Inside a glider, a battery pack drives itself along a fixed tube. This piece gives the pack's pinion something to pull on and stops the pack from turning.

Datum: the piece's rear end, on a flat milled along the tube, 11.8 mm above the tube's axis. The flat is 160.4 mm long.

- M3 threads in the tube at 6 and 154 mm.
- Pinion: module 1, 18 teeth, 20 degree pressure angle, 8 mm wide. Its axis is 17 mm above the flat and travels from 38 to 138 mm.
- The pack's end plate slides over the piece from 4 to 114 mm, with a keyway 8.2 mm wide.
- Drive force 75 N in use, 300 N at the motor's peak.
- No lubrication; 12 a year.

The pinion and the keyway share this piece, so its teeth and both flanks are working faces. I mill it from 303 stainless flat bar, 160 × 8 × 9 mm, and then cut the teeth. Stainless runs dry without rusting.

An 8 mm width fills the keyway with 0.2 mm of play and matches the pinion's face. At the 300 N peak, a module 1 tooth with a form factor of 0.4 sees 300 / (8 × 0.4) = 94 MPa.

There are 39 tooth gaps, from 28 to 148 mm, so the pinion still has about 10 mm of teeth beyond each end of its travel. The two M3 screws sit outside that travel, in counterbores 4 mm deep. Their heads stay 1 mm under the tooth tips, so the end plate's keyway passes over the rear one.

The part in FreeCAD (millimetres):

```python
"""Rack."""

import math
import FreeCAD as App
import Part
from FreeCAD import Vector

CLEAR = {3: 3.4, 4: 4.5, 5: 5.5}  # ISO 273 medium holes
STRING_L = 223
PACK_PLATE_T = 10
PACK_L = STRING_L + 2 * PACK_PLATE_T
MODULE = 1
BACKLASH = 0.1
PITCH_AT = 779
PITCH_FACE = PITCH_AT + PACK_L
RACK_AT = 958
RACK = (160, 8, 9)
RACK_SCREW_IN = 6
RACK_SINK = 4
RACK_GAPS = 39
PINION_AHEAD = 24

RACK_SCREWS = (RACK_AT + RACK_SCREW_IN, RACK_AT + RACK[0] - RACK_SCREW_IN)


def drill(shape, places, d, depth):
    return shape.cut([Part.makeCylinder(d / 2, depth, place - Vector(0, 0, depth)) for place in places])


def rack_gaps():
    middle = PITCH_FACE + PINION_AHEAD - RACK_AT
    return [middle + (k - RACK_GAPS // 2) * math.pi * MODULE for k in range(RACK_GAPS)]


flank, half = math.tan(math.radians(20)), (math.pi * MODULE / 2 + BACKLASH) / 2
screws = [Vector(x - RACK_AT, 0, RACK[2]) for x in RACK_SCREWS]

rack = Part.makeBox(*RACK, Vector(0, -RACK[1] / 2, 0))
corners = [
    Vector(s * (half + flank * z), -RACK[1], z)
    for s, z in ((1, MODULE), (-1, MODULE), (-1, -1.25 * MODULE), (1, -1.25 * MODULE))
]
gap = Part.Face(Part.makePolygon(corners + corners[:1])).extrude(Vector(0, 2 * RACK[1], 0))
rack = rack.cut([gap.translated(Vector(x, 0, RACK[2] - MODULE)) for x in rack_gaps()])
rack = drill(rack, screws, CLEAR[3], RACK[2])
rack = drill(rack, screws, 6, RACK_SINK)

result = rack
Part.show(result)
```
